Design the holder for the idle-end bearing of a sweeping roller, 200 a year. It mounts in a steel arm 9.5 mm thick, which has a 58.4 mm hole and four M6 threads on a 72 mm circle. The bearing is a sealed 6204, 47 mm outside and 14 mm wide. Its inner face must lie flush with the arm's inner face, the datum, and the roller's 20 mm journal reaches 14 mm outward from there. The roller turns at 500 rpm in wet grit and loads the bearing with up to 300 N radially. To change the brush, the arm is drawn off outward together with holder and bearing.

The bearing is wider than the arm is thick, so the seat has to reach through the plate and stand out beyond it. I turn a flanged cup from C45. Its 58 mm spigot fills the arm's hole with 0.2 mm of clearance at the radius, and an 86 mm flange, 7.5 mm thick, lies on the arm's outer face under four M6 screws.

The bore is 46.98 mm, a light press on the outer ring, and 14 mm deep, which puts the bearing flush with the arm's inner face. A 3 mm lip with a 40 mm opening gives the outer ring its stop. When the arm is pulled outward, the press fit keeps the bearing in its cup, and it slides off the journal. The wall round the bearing is 5.5 mm, ample for 300 N and stiff enough to keep the bore round. Zinc plating guards it against wet grit.

CAD program (FreeCAD, mm):

```python
"""Bearing seat. z runs outward along the roller's axis; the arm's inner face, the datum, lies at z = 357."""

import math
import FreeCAD as App
import Part
from FreeCAD import Vector

T10 = 9.53
CLEAR = {3: 3.4, 4: 4.5, 5: 5.5, 6: 6.6, 8: 9, 10: 11}
TIGHT = 0.02
BEARING_6204 = (20, 28.6, 47, 14, 8)
ARM_X = 357
ARM_OUT = ARM_X + T10
SEAT_CIRCLE = 72


def ring(d, count, start=0):
    return [(d / 2 * math.cos(math.radians(start + 360 * k / count)), d / 2 * math.sin(math.radians(start + 360 * k / count))) for k in range(count)]


def disc(d, z0, z1, at=((0, 0),)):
    return [Part.makeCylinder(d / 2, z1 - z0, Vector(x, y, z0)) for x, y in at]


def turned(*profile):
    """Revolves a profile of (diameter, z) about z; a third number chamfers that corner."""
    corners, points = [Vector(p[0] / 2, 0, p[1]) for p in profile], []
    for k, (p, here) in enumerate(zip(profile, corners)):
        if len(p) == 3:
            for other in (corners[k - 1], corners[(k + 1) % len(corners)]):
                along = other - here
                points.append(here + along * (p[2] / along.Length))
        else:
            points.append(here)
    section = Part.Face(Part.makePolygon(points + [points[0]]))
    return section.revolve(Vector(0, 0, 0), Vector(0, 0, 1), 360)


bearing = BEARING_6204

seat, floor, face = bearing[2] - TIGHT, ARM_X + bearing[3], ARM_X + 17
boss = [(56, face), (56, floor + 3, 0.5)] if floor + 3 > face else []
part = turned((seat, ARM_X, 0.5), (58, ARM_X, 0.5), (58, ARM_OUT), (86, ARM_OUT, 0.5), (86, face, 0.5), *boss, (40, floor + 3, 0.5), (40, floor), (seat, floor))
part = part.cut(disc(CLEAR[6], ARM_OUT, face, ring(SEAT_CIRCLE, 4, 45)))

result = part
Part.show(result)
```
